A servo winds a gripper's cord on this spool. Measure X along the shaft from the middle of the hand.

On the left is the servo's 25-tooth spline, 5.9 mm across and 3.8 mm high, ending at X -6.9; the servo's collar ends at X -10.7. A 3.94 mm axle continues from the spline to a wall at X 9 and supports the far end. Other moving parts come within 6.9 mm of the axis.

The cord is one endless loop, 1 mm thick, with no knot. Its two strands leave at X ±5.6, at a radius of 4.5 mm, each pulling up to 111 N. They must wind in step through 144° and must not slip round the drum. Stall torque is 1 N m. Ten a year, used dry and indoors.

The cord must be gripped without a knot, so I pass the loop through the drum. A 1.2 mm hole runs lengthwise from groove to groove, just above the core, and opens into each through a way that bends the braid round a wall of 1.4 mm radius. The ways are 1.2 mm wide, like the hole and the grooves, so that this wall runs into both without an edge. Ways of 1.5 mm would leave a sharp edge at both ends of each: the one at the groove's inner wall would take about 20° of the taut braid's turn, and the one at the hole about 14°.

The grooves are 1.2 mm wide on an 8 mm core, which puts the middle of a 1 mm cord at 4.5 mm. With only 144° to wind, the cord stays in one layer. The 11.5 mm drum keeps it in its groove and clears the moving parts by over 1 mm.

Acetal turns cleanly. The axle is screwed into the servo's shaft and turns with the spool, so nothing slides in the bore. The spline socket is 3.3 mm deep and broached. Teeth that ran right down to the blind floor would leave the broach no room for its chips, so a relief 6.2 mm across and 0.8 mm wide is first turned at the floor. 1 N m loads the shorter teeth with about 30 MPa instead of 22, which acetal still bears. A 4 mm bore takes the axle, and the mouth is coned to find the spline.

The model, in CadQuery:

```python
"""Spool. Z runs along the shaft: it is the brief's X, from the middle of the hand."""

from math import cos, radians, sin
import cadquery as cq

LEAD_IN = 0.3
POST_WIDTH = 24
SIDE = POST_WIDTH / 2
SERVO_UP = 10
COLLAR_HEIGHT = 1.6
SPLINE_TEETH = 25
SPLINE_HEIGHT = 3.8
SERVO_PLAY = 0.3
EAR_X = -SIDE - SERVO_PLAY - SERVO_UP
SPLINE_END = EAR_X + SERVO_UP + COLLAR_HEIGHT + SPLINE_HEIGHT
DRUM_D, CORE_D = 11.5, 8
FLANGE_D = 10.5
CORD_WAY = 1.2
SOCKET_DEPTH, SOCKET_ROOT, SOCKET_CREST, SOCKET_MOUTH = 3.3, 5.45, 5.95, 6.3
RELIEF_D, RELIEF_WIDTH = 6.2, 0.8  # turned at the socket's floor before broaching, for the chips
SPOOL_START, SPOOL_END, DRUM_HALF = SPLINE_END - SOCKET_DEPTH, 8.6, 5
GROOVES = [(-DRUM_HALF - CORD_WAY, -DRUM_HALF), (DRUM_HALF, DRUM_HALF + CORD_WAY)]
ANCHOR_R = 4.6
EASE_R, EASE_WIDTH = 2, CORD_WAY  # rounded ways from the anchor hole into the grooves, as wide as both
AXLE_D = 4


def polar(radius, angle):
    return radius * cos(radians(angle)), radius * sin(radians(angle))


def spline_outline():
    """The socket that the servo's 25-tooth spline goes into."""
    pitch = 360 / SPLINE_TEETH
    flank = [(SOCKET_CREST, -0.19), (SOCKET_ROOT, -0.15), (SOCKET_ROOT, 0.15), (SOCKET_CREST, 0.19)]
    return [polar(d / 2, (k + share) * pitch) for k in range(SPLINE_TEETH) for d, share in flank]


def ease_point(end, radius, angle):
    """Along the bend from the anchor hole (0) into a groove (90): across the drum, and along it."""
    across, along = polar(radius, angle)
    return EASE_R - across, end * (DRUM_HALF + CORD_WAY - EASE_WIDTH / 2 - EASE_R + along)


left, right = GROOVES
steps = [(FLANGE_D, SPOOL_START, left[0]), (CORE_D, *left), (DRUM_D, left[1], right[0]), (CORE_D, *right), (DRUM_D, right[1], SPOOL_END)]
spool = (
    cq.Workplane("XZ")
    .polyline([(0, SPOOL_START), *[(d / 2, z) for d, *ends in steps for z in ends], (0, SPOOL_END)])
    .close()
    .revolve(360, (0, 0), (0, 1))
    .faces(">Z")
    .workplane(origin=(0, 0, SPOOL_END))
    .hole(AXLE_D)
    .faces(">Z")
    .edges(cq.selectors.RadiusNthSelector(0))
    .chamfer(LEAD_IN)
)

socket = cq.Workplane("XY", origin=(0, 0, SPOOL_START)).polyline(spline_outline()).close().extrude(SOCKET_DEPTH)
relief = cq.Workplane("XY", origin=(0, 0, SPLINE_END - RELIEF_WIDTH)).circle(RELIEF_D / 2).extrude(RELIEF_WIDTH)
mouth = cq.Workplane(
    obj=cq.Solid.makeCone(SOCKET_MOUTH / 2, AXLE_D / 2, (SOCKET_MOUTH - AXLE_D) / 2, cq.Vector(0, 0, SPOOL_START))
)
spool = spool.cut(socket).cut(relief).cut(mouth)

anchor = cq.Workplane("XY", origin=(ANCHOR_R, 0, SPOOL_END)).circle(CORD_WAY / 2).extrude(-(SPOOL_END + DRUM_HALF))
spool = spool.cut(anchor)

inner, outer = EASE_R - EASE_WIDTH / 2, EASE_R + EASE_WIDTH / 2
for end in (-1, 1):
    ease = (
        cq.Workplane("YZ", origin=(CORE_D / 2, 0, 0))
        .moveTo(*ease_point(end, outer, 0))
        .threePointArc(ease_point(end, outer, 45), ease_point(end, outer, 90))
        .tangentArcPoint(ease_point(end, inner, 90), relative=False)
        .threePointArc(ease_point(end, inner, 45), ease_point(end, inner, 0))
        .tangentArcPoint(ease_point(end, outer, 0), relative=False)
        .close()
        .extrude(DRUM_D)
    )
    spool = spool.cut(ease)

result = spool
```
